Wheel of the third reduction in a steering servo, carried by a steel pinion that turns with it. Datum: the wheel's underside, z 0, on its axis.

- Driver: hardened steel, 10 teeth, module 0.3, 20 degrees, shift +0.4, full teeth from z -0.4 to 2.3, axis 8.55 mm away. Ratio 4.7.
- Carrier: 13 teeth of module 0.4, shift +0.4, turned down to 5.5 mm between z 0 and 2.2, with a shoulder below. The wheel goes on from above.
- The output shaft, 6.8 mm across, stands 10.8 mm away on the other side. The output gear's face lies at z -0.4 and the cover's bosses at z 2.6.
- At stall the wheel passes 0.46 N m to its carrier. It runs in grease.
- Make 30,000 a year.

The output shaft leaves a radius of 7.4 mm. With 47 teeth and a shift of -0.4 the wheel reaches 7.23 mm, so it clears the shaft by 0.17 mm and gives the full 4.7 to 1.

The driver pushes with about 70 N. To stand the pressure on such small flanks, the wheel is of 16MnCr5 with case-hardened teeth. It is 2.2 mm thick, as much as the carrier's seat, and stays 0.4 mm clear of the faces above and below.

The wheel is a plain disc turned from bar. Its hole is broached to the carrier's 13 stub teeth with a 0.02 mm press. They take 0.46 N m at about 14 MPa, so neither key nor weld is needed. Hobbing on the broached hole keeps the outer teeth true to the carrier.

The part in CadQuery (millimetres):

```python
"""Wheel 3."""

from math import acos, cos, pi, radians, sin, tan
import cadquery as cq


class Gear:
    def __init__(self, module, teeth, shift, backlash=0.02):
        self.module = module
        self.teeth = teeth
        self.shift = shift
        self.backlash = backlash

    @property
    def pitch_d(self):
        return self.module * self.teeth

    @property
    def tip_d(self):
        return self.pitch_d + 2 * self.module * (1 + self.shift)

    @property
    def root_d(self):
        return self.tip_d - 4.5 * self.module


PRESSURE_ANGLE = 20
WHEEL_3 = Gear(0.3, 47, -0.4)
PINION_3 = Gear(0.4, 13, 0.4)
PRESS = 0.02
WHEEL_3_B = 2.2
SEAT_3_D = 5.5


def polar(radius, angle):
    return radius * cos(angle), radius * sin(angle)


def flank_angle(gear, radius):
    """Half of the angle that a tooth fills at this radius."""
    alpha = radians(PRESSURE_ANGLE)
    roll = acos(min(1, gear.pitch_d / 2 * cos(alpha) / radius))
    at_pitch = (pi / 2 + 2 * gear.shift * tan(alpha) - gear.backlash / gear.module) / gear.teeth
    return at_pitch + (tan(alpha) - alpha) - (tan(roll) - roll)


def gear_sketch(gear, top_d=None, inset=0):
    """Involute teeth, one of them on +x. top_d cuts their tips down; inset shrinks the outline for a press fit."""
    root, tip = gear.root_d / 2, (top_d or gear.tip_d) / 2
    base = max(root, gear.pitch_d / 2 * cos(radians(PRESSURE_ANGLE)))
    middle = (base + tip) / 2
    pitch = 2 * pi / gear.teeth

    def on_flank(radius, side, k):
        return polar(radius - inset, k * pitch + side * (flank_angle(gear, radius) - inset / radius))

    sketch = cq.Workplane("XY").moveTo(*on_flank(root, -1, 0))
    for k in range(gear.teeth):
        if root < base:
            sketch = sketch.lineTo(*on_flank(base, -1, k))
        sketch = (
            sketch.threePointArc(on_flank(middle, -1, k), on_flank(tip, -1, k))
            .threePointArc(on_flank(tip, 0, k), on_flank(tip, 1, k))
            .threePointArc(on_flank(middle, 1, k), on_flank(base, 1, k))
        )
        if root < base:
            sketch = sketch.lineTo(*on_flank(root, 1, k))
        sketch = sketch.threePointArc(polar(root - inset, (k + 0.5) * pitch), on_flank(root, -1, k + 1))
    return sketch.close()


def wheel_seat(gear, seat_d, press=PRESS):
    """The hole in a wheel for its pinion's stub teeth."""
    return gear_sketch(gear, seat_d, press / 2)


wheel = (
    gear_sketch(WHEEL_3)
    .extrude(WHEEL_3_B)
    .cut(wheel_seat(PINION_3, SEAT_3_D).extrude(WHEEL_3_B))
)

result = wheel
```
